A furnace's pressure door, about 180 kg with its arm, hangs on a pad beside the vessel, and two upright plates, 75 mm apart between centres, join that pad to the vessel's water jacket. Measured from the vessel's axis, the stainless jacket's outside is at 367 mm, with a wall of only 4 mm, and the pad's inner face is at 463 mm, 270 mm high and centred on the axis; two M16 screws with 24 mm heads, 459.5 mm out and 60.5 mm above and below the axis, must be drawn out backward past the plates, and the pad's inner face has a notch for each, 28 mm high and 10.5 mm deep. When the door stands open its weight acts 700 mm ahead of the pad's middle, which loads each plate with up to 17 kN, up or down, and 40 plates are needed a year.

The thin jacket is the weak neighbour, so the plate widens towards it, from 250 mm at the pad to about 370 mm. It meets the jacket along some 390 mm of arc, and the load puts only 17,000 / (390 x 4) = 11 MPa of shear into the 4 mm wall.

At the pad the plate stops 10 mm short of either end, which leaves a ledge for the weld. Two 28 mm round cuts break into this edge, so that the 24 mm screw heads pass. Between and beside them 197 mm of height remains, and with 10 mm of thickness the mean shear is 17,000 / 1,970 = 9 MPa.

The plate is 304, like the jacket it is welded to. A laser cuts the curve, the taper and the screw cuts in one pass, and nothing needs machining.

CAD program (OpenSCAD, mm):

```openscad
// Hinge rib.

$fn = 96;

AXIS_X = 590;
BORE_R = 335;
WALL = 8;
WATER_GAP = 20;
JACKET_WALL = 4;
SHELL_R = BORE_R + WALL;
JACKET_BORE_R = SHELL_R + WATER_GAP;
JACKET_R = JACKET_BORE_R + JACKET_WALL;
// plates behind the screws have holes for them
RING_SCREW_R = 463.5;
RING_SCREWS = 24;
ACCESS_D = 28;
RING_SCREW_ANGLES = [for (k = [0 : RING_SCREWS - 1]) (k + 0.5) * 360 / RING_SCREWS];
HINGE_X = 87;
BARREL_D = 40;
HINGE_HEIGHT = 270;
BRACKET_THICK = BARREL_D;
PAD_THICK = 20;
RIB_THICK = 10;
PAD_X = HINGE_X + BRACKET_THICK / 2;

function polar(radius, angle) = [radius * cos(angle), radius * sin(angle)];

// A plate across the vessel, cut to the jacket's curve, with holes for the ring's screws within a span of angles.
module jacket_plate(corners, thick, span) {
    rotate([90, 0, 0])
        translate([0, 0, -thick])
            linear_extrude(thick)
                difference() {
                    polygon(corners);
                    circle(JACKET_R, $fn = 720);
                    for (a = RING_SCREW_ANGLES)
                        if (span[0] < a && a < span[1])
                            translate(polar(RING_SCREW_R, a))
                                circle(d = ACCESS_D);
                }
}

pad = PAD_X + PAD_THICK - AXIS_X;
half = HINGE_HEIGHT / 2 - 10;

jacket_plate(
    [[pad, -half], polar(JACKET_R - 20, 215), polar(JACKET_R - 20, 145), [pad, half]],
    RIB_THICK,
    [165, 195]
);
```
